A robotic mower needs a stop control that a hand finds without aiming. The same press must free the lid in front of it.

The datum is its hinge: a 5 mm pin across the mower, held in lugs whose inner faces are 34.3 mm to each side. The lid ends 14 mm ahead; its catch, a tongue 24 mm wide and 3 thick, reaches to 9.7 mm ahead, with its underside 36.5 mm above the pin. A 12 mm coil spring stands 28 mm behind the pin, its foot 20 mm above it and its top 48. A 10 x 3 mm magnet must sit 56 mm behind, lower face 12.8 mm below the pin, and sink about 5 mm to switch. The floor lies 9.5 mm below the pin, with a recess 18 mm wide under the magnet that reaches 18.8 mm below the pin. Ribs behind stop the button after 5 degrees. The floor's tray has walls 68 mm to each side at the button's front and 65 at its rear, and the button must sink between them; their rim lies about 34.5 mm above the pin at the front and 43 at the rear.

A press takes about 10 N; a slap may reach 100 N. Full sun and rain, 20,000 a year, no painting.

I make the whole top surface the button: about 130 mm wide at the front foot, 120 at the rear and 85 long, so a flat hand can't miss it. It is a crowned shell with 2.5 mm walls, in orange PC that is stabilised against sun and tough enough for a slap.

Two legs hang down to eyes on the pin, each 0.6 mm inside its lug. Pressed behind the pin, the button turns 5 degrees. The front 12 mm of its length does nothing, and close behind the pin a press has little lever: 10 mm behind, it takes 28 / 10 = 2.8 times the spring's force. The magnet, in the tip of a hollow post, sinks 56 x sin 5 = 4.9 mm.

The same turn opens the lid. A notch in the front wall takes the tongue, and the wall above it overlaps the tongue by about 2 mm. That edge is some 40 mm above the pin, so it moves back 3.4 mm and lets go.

Toes ahead of the pin rest on the floor and stop the spring's lift. A hollow boss with a spigot centres the spring. All this hangs straight down, so the core draws freely; only the eyes need side pins.

CAD program (CadQuery, mm):

```python
"""Stop button. The hinge pin runs along x at y = -40, z = 230; ahead is -y and up is +z.
The hatch is the lid ahead of the button, the console the tray whose floor carries the pin's lugs."""

import math
import cadquery as cq

HEIGHT = 290
DRAFT = 1
MAGNET_T = 3
TOWER_Z = 218

LID_WALL = 2.5
BUTTON_FRONT = -53
BUTTON_REAR = 32
BUTTON_CREST = [(-70, 280), (-35, 285), (5, 288), (50, 288)]
LID_EDGE = [(-390, 206), (-345, 208), (-318, 211), (-298, 215), (-274, 224), (-245, 234), (-200, 246), (-150, 255), (-100, 261), (-50, 266), (0, 271), (90, 279)]
BUTTON_CROWN = 300
BUTTON_FOOT, BUTTON_TOP, BUTTON_LINE_Y = (130, 120), (108, 100), -43  # widths at the front and at the rear
BUTTON_PIVOT = (-40, 230)
HINGE_PIN_D = 5
HINGE_EYE_X = 32.4
HINGE_EYE_R = 5.1
HINGE_EYE_T = 2.6
TONGUE_W = 24
TONGUE_Z = 266.5
TONGUE_T = 3
BUTTON_SPRING_Y, BUTTON_SPRING_Z, BUTTON_SPRING_L, BUTTON_MAGNET_Y = -12, 250, 28, 16
STOP_MAGNET_D = 10
STOP_MAGNET_Z = 217.2
BUTTON_GATE = (30, -52.4)  # an upright land behind the hatch, where the gate is cut off flush
TRAY_Z = TOWER_Z + LID_WALL


def boss(d, y, root, tip, draft=DRAFT):
    """A round boss from the height root to the height tip, d across at its tip."""
    h = abs(tip - root)
    cone = cq.Solid.makeCone(
        d / 2,
        d / 2 + h * math.tan(math.radians(draft)),
        h,
        cq.Vector(0, y, tip),
        cq.Vector(0, 0, 1 if root > tip else -1),
    )
    return cq.Workplane(obj=cone)


def hanging_pad(w, l, x, y, tip, draft=0.6):
    """A rectangular leg that hangs from HEIGHT to the height tip, narrowing by the draft."""
    return (
        cq.Workplane("XY")
        .rect(w, l)
        .extrude(HEIGHT - tip, taper=draft)
        .rotate((0, 0, 0), (1, 0, 0), 180)
        .translate((x, y, HEIGHT))
    )


def below_edge():
    """All that lies under the lids' lower edge."""
    return (
        cq.Workplane("YZ")
        .spline(LID_EDGE)
        .lineTo(LID_EDGE[-1][0], 100)
        .lineTo(LID_EDGE[0][0], 100)
        .close()
        .extrude(130, both=True)
    )


def below_crest(crest, crown, lift=0):
    """All that lies under a crowned top."""
    half = 90
    sections = []
    for y, z in crest:
        edge = z + lift - half ** 2 / (2 * crown)
        sections.append(
            cq.Workplane("XZ", origin=(0, y, 0))
            .moveTo(-half, edge)
            .threePointArc((0, z + lift), (half, edge))
            .lineTo(half, edge - 110)
            .lineTo(-half, edge - 110)
            .close()
            .val()
        )
    return cq.Workplane(obj=cq.Solid.makeLoft(sections))


def button_body(inset=0):
    """The stop button's outside as one solid, or with an inset the room inside it."""
    edge_z = dict(LID_EDGE)[0]  # the lids' edge at y = 0
    sections = []
    for lift, (front, rear), (lead, tail) in (
        (-12, [w + 16 for w in BUTTON_FOOT], (-1.6, -4)),
        (26, [w - 16 for w in BUTTON_TOP], (5, 9)),
    ):
        start, end = BUTTON_FRONT + lead + inset, BUTTON_REAR - tail - inset
        x_front, x_rear = front / 2 - 1.2 * inset, rear / 2 - 1.2 * inset
        outline = (
            cq.Sketch()
            .polygon([(x_front, start), (x_rear, end), (-x_rear, end), (-x_front, start), (x_front, start)])
            .vertices("<Y")
            .fillet(4.5 - inset)
            .reset()
            .vertices(">Y")
            .fillet(9 - inset)
            .reset()
        )
        plane = cq.Plane((0, 0, edge_z + lift), (1, 0, 0), (0, -0.1, 1))
        sections.append(outline.moved(cq.Location(plane)))

    body = (
        cq.Workplane("XY")
        .placeSketch(*sections)
        .loft(ruled=True)
        .intersect(below_crest(BUTTON_CREST, BUTTON_CROWN, -inset))
    )
    body = body.faces(">Z").edges().fillet(3.4 - inset)
    if not inset:
        # a fine raised line behind the front edge
        line = (
            cq.Workplane("XY", origin=(0, BUTTON_LINE_Y, 272))
            .rect(88, 1.4)
            .extrude(HEIGHT - 272)
            .intersect(below_crest(BUTTON_CREST, BUTTON_CROWN, 0.4))
        )
        body = body.union(line)
    return body


def button_notch():
    """The notch in the button's front wall that takes the hatch's tongue."""
    return (
        cq.Workplane("XY", origin=(0, BUTTON_FRONT + 2, 262))
        .rect(TONGUE_W + 4, 10)
        .extrude(TONGUE_Z + TONGUE_T + 0.1 - 262, taper=3)
    )


def hinge_legs():
    """Two lugs that end in an eye on the hinge pin, each with a toe ahead of it."""
    y, z = BUTTON_PIVOT
    taper = 2 * (HEIGHT - z) * math.tan(math.radians(0.6))
    eye = (
        cq.Workplane("YZ", origin=(HINGE_EYE_X - HINGE_EYE_T / 2, y, z))
        .circle(HINGE_EYE_R)
        .extrude(HINGE_EYE_T)
    )
    pin_hole = (
        cq.Workplane("YZ", origin=(HINGE_EYE_X, y, z))
        .circle((HINGE_PIN_D + 0.3) / 2)
        .extrude(3, both=True)
    )
    # toes that stop it on the console's floor
    toe = hanging_pad(3.8, 7, HINGE_EYE_X, y - 6, TRAY_Z)
    leg = (
        hanging_pad(HINGE_EYE_T + taper, 2 * HINGE_EYE_R + taper, HINGE_EYE_X, y, z)
        .union(eye)
        .cut(pin_hole)
        .union(toe)
    )
    return leg.mirror("YZ", union=True)


def magnet_post(d, y, tip):
    """A hollow post that hangs from a lid, with a magnet's pocket in its tip."""
    pocket = cq.Workplane("XY", origin=(0, y, tip)).circle((d + 0.1) / 2).extrude(MAGNET_T)
    return (
        boss(d + 2.6, y, HEIGHT, tip, 0.6)
        .cut(pocket)
        .cut(boss(d - 2, y, tip, HEIGHT, 0.6))
    )


def button_fittings():
    """The button's legs, its spring seat and the post for its magnet."""
    seat = BUTTON_SPRING_Z + BUTTON_SPRING_L
    spring_seat = (
        boss(12.5, BUTTON_SPRING_Y, HEIGHT, seat)
        .union(boss(8.8, BUTTON_SPRING_Y, seat, seat - 6))
        .cut(boss(4.6, BUTTON_SPRING_Y, seat - 6, HEIGHT))
    )
    return (
        hinge_legs()
        .union(spring_seat)
        .union(magnet_post(STOP_MAGNET_D, BUTTON_MAGNET_Y, STOP_MAGNET_Z))
        .intersect(below_crest(BUTTON_CREST, BUTTON_CROWN, -LID_WALL / 2))
    )


def make_stop_button():
    gate_land = (
        cq.Workplane("XY", origin=(BUTTON_GATE[0], BUTTON_GATE[1] + 1, TONGUE_Z - 2))
        .rect(6, 2)
        .extrude(3)
    )
    return (
        button_body()
        .union(gate_land)
        .cut(button_body(LID_WALL))
        .cut(below_edge())
        .cut(button_notch())
        .union(button_fittings())
    )


result = make_stop_button()
```
